Behind this door sits a robot's slide-out battery, 5 kg, which a stop at 0.25 g can push against it with about 12 N. Seen from behind, with the floor and the robot's centre line as datums, the opening in the 3 mm rear panel is 158 mm wide and reaches up to 133 mm; it is open below, where nothing may hang lower than 20 mm. The door must lie flush with the panel and close against the end of the battery's tray. A bought butt hinge lies on the outside and is held by two M3 screws at 67 mm to the right, at heights of 81 and 125 mm. A turn button on the panel overlaps the left edge. It is opened daily, for years; 1,000 are needed.

Flush with a 3 mm panel means a 3 mm plate, and at that thickness the door needs no folds or ribs for a 12 N push. It is one flat laser-cut piece of DC01, 156 mm wide and 109 high. That leaves 1 mm of gap at both sides and the top. Its lower edge is 23 mm above the floor.

The hinge's screws go into threads in the door itself. Three millimetres give M3 six turns, so there are no nuts inside to catch the battery.

The latch bears on the door's outer face, so the door has no slot or catch of its own to wear. The corners are rounded to 3 mm for the hand. It is powder-coated, with the threads masked.

The part in CadQuery (millimetres):

```python
"""Battery door. It lies flush in the rear panel, against the end of the tray; a quarter turn of the latch frees it."""

import cadquery as cq

CLEARANCE = 23
PANEL_T = 3
DOOR_WIDTH = 156
DOOR_TOP = 132
DOOR_GAP = 1
HINGE_Z = 103
HINGE_HOLES = (23, 44)
HINGE_X = (DOOR_WIDTH + DOOR_GAP) / 2


def grid(across, along, about=(0, 0)):
    """The four corners of a hole pattern."""
    return [(about[0] + i * across / 2, about[1] + j * along / 2) for j in (-1, 1) for i in (-1, 1)]


HINGE_SCREWS = grid(*HINGE_HOLES, (HINGE_X, HINGE_Z))  # in the door and in the panel by turns

door = (
    cq.Workplane("XY")
    .center(0, (CLEARANCE + DOOR_TOP) / 2)
    .rect(DOOR_WIDTH, DOOR_TOP - CLEARANCE)
    .extrude(PANEL_T)
    .edges("|Z")
    .fillet(3)
    .faces(">Z")
    .workplane(origin=(0, 0, 0))
    .pushPoints(HINGE_SCREWS[::2])
    .hole(3)
)

result = door
```
